Each drive wheel of our indoor robot vehicle is pressed to the floor by a coil spring, and this part holds the spring's upper end. It fixes to a flat upright wall with two M5 threads, 22 mm apart on a level line.

The spring's axis is vertical, 37.5 mm out from the wall and midway between the threads. A 24 mm washer lies on top of the spring, and an M8 cap screw from below holds it to your part; the screw's head centres the coil. The face that the washer bears on is 32 mm below the M5 threads.

The spring pushes up with 120 N at rest and 165 N with the wheel fully raised. There is 70 mm of free height above that face, and 120 mm of room out from the wall. Sixty a year.

An upward push held off a wall is a job for a plain angle. I saw 44 mm from 50 × 50 × 5 steel angle, drill it and zinc-plate it; at sixty a year nothing needs bending or welding.

The level leg carries the spring. At its root, 32.5 mm from the spring's axis, the stress is 165 × 32.5 / (44 × 5² / 6) = 29 MPa, which mild steel bears for good. The 50 mm leg also reaches past the washer, whose edge is 49.5 mm from the wall.

The M8 thread goes straight through the 5 mm leg, so no nut is needed above. The upright leg stands over the spring, and its top edge presses on the wall as the spring lifts. The two screws, 18 mm below that edge, share 165 × 37.5 / 18 = 344 N, little for M5. Their holes are 5.5 mm.

The model, in CadQuery:

```python
"""Spring seat."""

import cadquery as cq

LEG, T, HALF = 50, 5, 22
SEAT_SCREWS = [(s * 11, 32) for s in (1, -1)]
CLEARANCE = 5.5  # M5
TAP = 8  # threads are plain, at the major diameter
TAP_X = 37.5


def make_spring_seat():
    return (
        cq.Workplane("XZ")
        .polyline([(0, 0), (LEG, 0), (LEG, T), (T, T), (T, LEG), (0, LEG)])
        .close()
        .extrude(HALF, both=True)
        # screw holes in the upright leg
        .copyWorkplane(cq.Workplane("YZ"))
        .pushPoints(SEAT_SCREWS)
        .circle(CLEARANCE / 2)
        .cutBlind(T)
        # tapped hole in the flat leg
        .copyWorkplane(cq.Workplane("XY"))
        .pushPoints([(TAP_X, 0)])
        .circle(TAP / 2)
        .cutBlind(T)
    )


result = make_spring_seat()
```
